- Two jobs in a conveyor's slip coupling: it is the washer between the springs and their setting nut, and it shows a sensor that the shaft turns.
- Hub sleeve: 35 mm in diameter with two flats 32 mm apart. The part must turn with it.
- Spring side: the outer rim of a disc spring, 71 mm in diameter, with 2130 N as set and 5140 N at most.
- Nut side: a flat face 52 mm in diameter.
- Sensor: inductive, M12, 4 mm range. It looks radially at the part, and its face can be set 45 to 55 mm from the axis.
- The shaft turns at 7.7 rpm. A stop must be certain within 5 s, so at least three signals are wanted in that time.
- Room: 110 mm in diameter. Dry.

Six lobes at 7.7 rpm give 46 pulses a minute, one every 1.3 s, so 5 s of silence means several missed pulses. I cut them as six round notches, 22 mm in diameter, in the rim of a 96 mm disc. The notches are 11 mm deep, far beyond the sensor's 4 mm range, and the lobes between them are wider than its 12 mm face. Only 3 mm of edge faces the sensor, so its response needs testing. The notches' floors lie on a 74 mm circle, which leaves the spring's 71 mm rim a full seat.

The spring presses outside the nut's face and tries to dish the disc. I estimate 160 N/mm² at the bore as set, and about 400 if the nut is driven too far. Soft C45 might yield at that, so the 3 mm disc is hardened and tempered to 40 HRC after laser cutting. The bore follows the hub's flats with 0.3 mm of play.

CAD program (FreeCAD, mm):

```python
"""Pulse disc. The nut's washer. Its lobes pass the sensor, and stand still when the coupling slips."""

import FreeCAD as App
import Part
from FreeCAD import Vector

WALL = 3
HUB_SLEEVE = 35
HUB_FLATS = 32
LINING_D = 70
SLEEVE_PLAY = 0.3
PULSE_D = 96
PULSE_NOTCH = 22
PULSES = 6


def sleeve_bore():
    """Slides on the hub's sleeve and turns with its flats."""
    width = HUB_FLATS + SLEEVE_PLAY
    bore = Part.makeCylinder((HUB_SLEEVE + SLEEVE_PLAY) / 2, WALL)
    flats = Part.makeBox(width, LINING_D, WALL, Vector(-width / 2, -LINING_D / 2, 0))
    return bore.common(flats)


disc = Part.makeCylinder(PULSE_D / 2, WALL)
notch = Part.makeCylinder(PULSE_NOTCH / 2, WALL, Vector(PULSE_D / 2, 0, 0))
for i in range(PULSES):
    disc = disc.cut(notch.rotated(Vector(0, 0, 0), Vector(0, 0, 1), i * 360 / PULSES))

result = disc.cut(sleeve_bore()).removeSplitter()
Part.show(result)
```
